- A 5 mm round cable leaves a motor through a notch in its aluminium end cover. This part fills the notch, grips the cable and protects it from the edge.
- Datum: motor axis, and z = 0 at the flat face that later closes the notch.
- Notch: a U, 7 mm wide at z = 5.75, widening by 2° a side toward z = 0, with its round end at z = 9.25. At z = 0 the wall runs from 26.7 to 28.1 mm from the axis; it leans inward by 1°.
- Inside, a cable tie on the jacket starts 25.5 mm from the axis and pushes on this part when the cable is tugged. Its band is 6.2 mm across, and its head reaches 5.7 mm sideways from the cable's middle, on one side only.
- Outside, it may stand 3 mm proud and cover z = 0 to 11.5.
- It goes in from the open side, already on the cable.
- Dry workshop dust; the cover may reach 100 °C. No oil.
- 20,000 a year.

It has to stay in the notch whichever way the cable is pulled, so it has a flange on both sides of the wall. Outside is a collar of 8 x 11.5 mm, 1.5 mm thick. Inside is a lip 10 mm wide and 1 mm thick, which fills the space up to the tie. The lip overlaps the 7 mm notch by 1.5 mm a side, so a tug that reaches it through the tie presses it on the wall. The tie's band is narrower than the notch and pushes on rubber alone; only its head, 2.2 mm past the notch's edge, has the wall behind it.

The neck between them copies the U with its 2° flare, and the flat face at z = 0 closes it. No fastener is needed.

The hole is 4.6 mm for a 5 mm cable. That squeezes the jacket by 0.4 mm, for grip and against dust, and still leaves 1.2 mm of rubber beside it. A 0.3 mm chamfer at the outer end eases threading.

EPDM stands 100 °C for years, and its poor resistance to oil doesn't matter here. It is pressed in a mould that parts through the cable hole, with a core pin for the hole.

The model, in CadQuery:

```python
"""Grommet, built from the brief's datum with the cable leaving toward -y: collar outside, neck in the notch, lip inside."""

import math
import cadquery as cq

BELL = 11.5  # length of the end cover along the motor's axis
BODY = 56.2  # across the motor, to the outside of the wall
DRAFT = 1
CORE_DRAFT = 2
STOCK = 0.4  # the cover's draft starts this far below z = 0, on metal that is turned off
CAST_R = 0.8
LEAD_IN = 0.3
EXIT_Z = BELL / 2
COLLAR_W = 8
COLLAR_T = 1.5
EXIT_W = 7
EXIT_WALL = 26.7  # axis to the inside of the thinned wall at the cable notch
GROMMET_LIP_W = 10
GROMMET_LIP_T = 1
GRIP_D = 4.6  # grommet and tie squeeze the jacket to this


def tan(angle):
    return math.tan(math.radians(angle))


def exit_notch(start):
    """The U round the cable, with its wide end toward z = 0."""
    flare = EXIT_W / 2 + (EXIT_Z - start) * tan(CORE_DRAFT)
    return (
        cq.Sketch()
        .segment((-EXIT_W / 2, EXIT_Z), (-flare, start))
        .segment((-flare, start), (flare, start))
        .segment((flare, start), (EXIT_W / 2, EXIT_Z))
        .arc((EXIT_W / 2, EXIT_Z), (0, EXIT_Z + EXIT_W / 2), (-EXIT_W / 2, EXIT_Z))
        .assemble()
    )


notch, inside = exit_notch(0), EXIT_WALL - (STOCK + EXIT_Z + EXIT_W / 2) * tan(DRAFT)

collar = (
    cq.Workplane("XZ", origin=(0, -BODY / 2, 0))
    .center(0, EXIT_Z)
    .rect(COLLAR_W, BELL)
    .extrude(COLLAR_T)
    .edges("|Y")
    .fillet(CAST_R)
)
neck = cq.Workplane("XZ", origin=(0, -inside, 0)).placeSketch(notch).extrude(BODY / 2 - inside)
lip = (
    cq.Workplane("XZ", origin=(0, -inside, 0))
    .center(0, (EXIT_Z + EXIT_W / 2) / 2)
    .rect(GROMMET_LIP_W, EXIT_Z + EXIT_W / 2)
    .extrude(-GROMMET_LIP_T)
    .edges("|Y")
    .fillet(CAST_R)
)

grommet = (
    collar.union(neck)
    .union(lip)
    .copyWorkplane(cq.Workplane("XZ", origin=(0, -(BODY / 2 + COLLAR_T), 0)))
    .pushPoints([(0, EXIT_Z)])
    .cskHole(GRIP_D, GRIP_D + 2 * LEAD_IN, 90)
)

result = grommet
```
